This rear half of a pipette head, at most 100 mm wide, meets the front half in the plane of eight channels 9 mm apart. Above the fittings' ends, 8.6 mm springs seat at 21 mm round 6.25 mm cylinders and push each channel's 4.6 mm spigot up to a stop at 44.4 mm with 3.3 N; a 3 mm guide shaft stands at 19 to 76 mm, 5.55 mm behind the row, and a 6.6 mm boss slides from 33 to 73 mm; a pushrod flatted to 3 mm passes the bias spring's seat at 75.5 mm; ejector rails slide 5 mm before the row, 8 mm off centre; the neck's 21 mm spigot turns over a rubber ring squeezed to 1.32 mm on a flange at 91.4 mm; the front half's four 4.5 mm bosses, for 2.2 mm tapping screws, reach 1.2 mm into this half, 38.8 mm off centre at 36 mm and 30 mm off centre at 84 mm. Fittings take 10 N upward; the head is autoclaved at 121 °C and opened for greasing; 5,000 a year.

Everything in the head is laid into this half, so its ribs do the locating. Two ribs 1.8 mm thick have half-round seats for the cylinders and spigots. With all fittings loaded the upper one carries half of 8 × (10 + 3.3) N, or 53 N. PP with 30% glass stays stiffer than plain PP at 121 °C, and one moulding gives 1.6 mm walls and all the ribs.

The guide shaft lies in a groove 2.96 mm wide, 0.04 mm under its own size, so it cannot rattle. Three ribs carry it, below and above the boss's travel, with a stop at each end. The stops are 57.3 mm apart: at just the shaft's length, 57 mm, a moulding slightly short would not let it lie down. Each stop is joined to the rib beside it, as a free one would leave a slit under 0.2 mm wide at the lower cylinder rib and 0.6 to 0.8 mm at the bias spring's, too thin for the mould's steel. Stop and rib together are 3.2 mm thick below and 3.8 mm above, and may leave faint sink marks on the back. The upper cylinder rib is notched to let the boss through.

A short rib at the top seats the bias spring, and is slotted for the flatted pushrod. The shaft's groove cuts the middle out of this slot's floor: the edges left are 2.22 mm from the rod's axis and the rod's corners 2.2 mm, so this half does not keep the rod from turning. The front half's slot, whose floor is whole, does. Ramps on the spring seats lift the springs into place as the halves close. Two posts back the ejector rails with 0.15 mm clearance. Their roots run on into the bulged wall and are trimmed inside it: ended 10 mm behind the row, they would stop up to 0.7 mm short of it along their inner edges, and no mould can form that gap.

Four screws from behind let the head be opened. Recesses 4.8 mm across locate the front half's bosses.

The model, in build123d:

```python
"""Rear shell."""

import math
from functools import cache
from build123d import *

DRAFT = 0.6
UP = (Align.CENTER, Align.CENTER, Align.MIN)
PITCH, CHANNELS = 9, 8  # ANSI/SLAS 96-well plate
ROW = [PITCH * (i - (CHANNELS - 1) / 2) for i in range(CHANNELS)]
HEAD_W, HEAD_T, HEAD_WALL, REVEAL = 90.6, 21.2, 1.6, 0.2
NOSE_W, NOSE_T = 84, 18
MOUTH_Z, SHOULDER_Z, CREASE_Z, CORNER_Z, HEAD_TOP = 9, 15, 17, 92, 95
BULGE_Z, BULGE_R, BULGE_LEAN = 60, 14.2, 1.3
HEAD_SCREWS = [(s * x, z) for x, z in ((38.8, 36), (30, 84)) for s in (1, -1)]
SCREW_SEAT = 3
CLEAR_D = 2.4
SINK_D = 4.6
DOWEL_L = 1.2
RIB_T, CYLINDER_RIB, RETAINER_RIB, SPRING_RIB = 1.8, 19.2, 44.4, 73.7
SHAFT_D, SHAFT_L, SHAFT_Y, SHAFT_Z, SHAFT_PINCH, CRADLE_Z = 3, 57, 5.55, 19, 0.04, 31.6
SHAFT_PLAY = 0.3  # between the end stops, for the scatter of moulding and cutting
CYLINDER_D = 6.25
RETAINER_D = 4.6
GUIDE_R = 3.3
PUSHROD_D = 4.4
PUSHROD_T = 3
BAR_BACK = -5
RAIL_X = (5, 11)
NECK_Z = 90
NECK_FLANGE = 1.4
SPIGOT_R = 10.5
DRAG_SQUEEZED = 1.32


def across(outline, width, x=0):
    """A prism along X from (y, z) corners."""
    with BuildPart() as body:
        with BuildSketch(Plane.YZ.offset(x)):
            Polygon(*outline, align=None)
        extrude(amount=width / 2, both=True)
    return body.part


def drafted(outline, places, root, tip, taper=DRAFT):
    """A flat outline (x, z) drawn along Y from root to tip with draft, at each (x, z)."""
    way = math.copysign(1, tip - root)
    with BuildPart(mode=Mode.PRIVATE) as one:
        extrude(outline, amount=abs(tip - root), taper=taper)
    with BuildPart() as body:
        with Locations(*[Plane((x, root, z), (-way, 0, 0), (0, way, 0)) for x, z in places]):
            add(one.part)
    return body.part


def post(size, places, root, tip, taper=DRAFT):
    """Ribs (width, thickness) or round bosses (diameter) along Y."""
    with BuildSketch() as outline:
        Rectangle(*size) if isinstance(size, tuple) else Circle(size / 2)
    return drafted(outline.sketch, places, root, tip, taper)


def head_section(z, inset):
    """Half of the head's crowned cross-section; it tapers from the crease to the mouth."""
    back = max(CREASE_Z - z, 0) / (CREASE_Z - MOUTH_Z)
    edge, face = HEAD_W / 2 + 1 - 2.5 * back - 0.8 * inset, (HEAD_T - (HEAD_T - NOSE_T) * back) / 2 - inset
    with BuildSketch(Plane.XY.offset(z)) as section:
        with BuildLine():
            crown = ThreePointArc((-35, face - 0.3), (0, face), (35, face - 0.3))
            flank = TangentArc(crown @ 1, (edge, 2.8 - 0.6 * inset), tangent=crown % 1)
            side = Line(flank @ 1, (edge, -1))
            mirror([flank, side], Plane.YZ)
            Line((-edge, -1), (edge, -1))
        make_face()
    return section.sketch


def head_plan(inset, mouth):
    side, nose, shoulder, corner = HEAD_W / 2 - inset, NOSE_W / 2 - inset, SHOULDER_Z + inset, CORNER_Z - inset
    with BuildSketch() as plan:
        with BuildLine():
            Polyline((-side, corner), (-side, shoulder), (-nose, shoulder), (-nose, mouth), (nose, mouth), (nose, shoulder), (side, shoulder), (side, corner))
            ThreePointArc((side, corner), (0, HEAD_TOP + 0.15 - inset), (-side, corner))
        make_face()
        fillet(plan.vertices().group_by(Axis.Y)[-1], 5 - inset)
        fillet([v for v in plan.vertices() if abs(v.X) > side - 0.1 and v.Y < CREASE_Z], 2.4 - inset)
        fillet([v for v in plan.vertices() if abs(abs(v.X) - nose) < 0.01 and v.Y > MOUTH_Z], 0.5 + inset)
    return plan.sketch


@cache
def head_form(inset=0):
    """The rear half of the head, or the room inside it."""
    top = HEAD_TOP + 2
    with BuildPart() as form:
        with Locations(Pos(0, 0, HEAD_TOP) * Rot(-BULGE_LEAN, 0, 0)):
            Cylinder(BULGE_R - inset, 2 * (top - BULGE_Z))
        add(across([(2, BULGE_Z), (HEAD_T / 2 - 0.4 - inset, BULGE_Z), (15 - inset, BULGE_Z + 9), (15, top - 0.5), (2, top - 0.5)], 40), mode=Mode.INTERSECT)
        loft([head_section(z, inset) for z in (MOUTH_Z - 2, CREASE_Z, HEAD_TOP + 1)], ruled=True)
        add(drafted(head_plan(inset, MOUTH_Z - bool(inset)), [(0, 0)], 0, 16, 1), mode=Mode.INTERSECT)
        if not inset:
            fillet([e for e in form.edges() if e.bounding_box().min.Z > CORNER_Z - 5.5 and e.bounding_box().min.Y > 1], 0.8)
            fillet([e for e in form.edges() if e.bounding_box().max.Z < SHOULDER_Z + 0.2 and e.bounding_box().min.Y > 1], 0.4)
    return form.part


def spring_ramp(rib):
    """The lead-in on a rib's edge, which lifts the springs onto their seats as the shells close"""
    seat = rib + RIB_T
    return across([(-0.5, seat - 0.95), (1.7, seat), (-0.5, seat)], CHANNELS * PITCH + 1)


@cache
def shell():
    """What both head shells have: the wall, the lip round the neck, and the two ribs that hold the channels."""
    lip = NECK_Z + NECK_FLANGE + DRAG_SQUEEZED
    with BuildPart() as half:
        with BuildPart(mode=Mode.PRIVATE) as room:
            add(head_form(HEAD_WALL))
            for z, seat in ((CYLINDER_RIB, CYLINDER_D), (RETAINER_RIB, RETAINER_D)):
                with BuildPart(mode=Mode.SUBTRACT):
                    add(post((HEAD_W, RIB_T), [(0, z + RIB_T / 2)], HEAD_T / 2 - 1, -1))
                    with Locations(*[(x, 0, z) for x in ROW]):
                        Cylinder(seat / 2 + 0.08, 3 * RIB_T, mode=Mode.SUBTRACT)
            add(post((27, 3), [(0, lip + 1.4)], 14, -1), mode=Mode.SUBTRACT)
            add(spring_ramp(CYLINDER_RIB))
        add(head_form())
        add(room.part, mode=Mode.SUBTRACT)
        with Locations((0, 0, NECK_Z)):
            Cylinder(SPIGOT_R + 0.15, 10, align=UP, mode=Mode.SUBTRACT)
        with BuildPart():
            add(post((2 * RAIL_X[0] - 0.3, RIB_T), [(0, SPRING_RIB + RIB_T / 2)], 12.4, 0))
            add([post((PUSHROD_D + 0.3, 4), [(0, SPRING_RIB + 1)], 0, PUSHROD_T / 2 + 0.15), spring_ramp(SPRING_RIB)], mode=Mode.SUBTRACT)
        with BuildPart(mode=Mode.SUBTRACT):  # the seam's reveal
            add(drafted(head_plan(-0.3, MOUTH_Z - 1), [(0, 0)], 0, REVEAL, 0))
            add(drafted(head_plan(0.3, MOUTH_Z - 2), [(0, 0)], 0, REVEAL, 0), mode=Mode.SUBTRACT)
    return half.part


with BuildPart() as part:
    add(shell())
    add(post((2 * GUIDE_R + 0.7, 2.4), [(0, RETAINER_RIB + RIB_T / 2)], -1, SHAFT_Y + GUIDE_R + 0.25), mode=Mode.SUBTRACT)  # way for the pushbar's boss
    with BuildPart():  # screw bosses, and a cradle and end stops for the shaft
        add(post((7, RIB_T), [(0, CRADLE_Z)], 13, SHAFT_Y - 1.5))
        add(post(SINK_D + 2.8, HEAD_SCREWS, HEAD_T / 2, 0))
        add(post((2.6 * 2, 2.4), [(0, SHAFT_Z), (0, SHAFT_Z + SHAFT_L + SHAFT_PLAY)], 14, SHAFT_Y - 2))  # each stop runs into the rib beside it
        add(head_form(HEAD_WALL / 2), mode=Mode.INTERSECT)
    with BuildPart():  # backing for the ejector bar, rooted in the bulged wall
        add(post((4, 1.6), [(s * sum(RAIL_X) / 2, 78) for s in (1, -1)], 12, BAR_BACK + 0.15))
        with BuildPart(mode=Mode.INTERSECT):  # the head's form ends at the seam, and the posts reach past it
            add(head_form(HEAD_WALL / 2))
            add(across([(BAR_BACK, 74), (1, 74), (1, 82), (BAR_BACK, 82)], 30))
    add(post(SINK_D + 0.2, HEAD_SCREWS, HEAD_T / 2, SCREW_SEAT), mode=Mode.SUBTRACT)
    add(post(CLEAR_D, HEAD_SCREWS, 0, SCREW_SEAT, 0), mode=Mode.SUBTRACT)
    add(post(4.8, HEAD_SCREWS, 0, DOWEL_L, 0), mode=Mode.SUBTRACT)
    with BuildSketch(Plane.XY.offset(SHAFT_Z)):  # the shaft's bed
        SlotCenterToCenter(2 * SHAFT_Y, SHAFT_D - SHAFT_PINCH, rotation=90)
    extrude(amount=SHAFT_L + SHAFT_PLAY, mode=Mode.SUBTRACT)

result = part.part
```
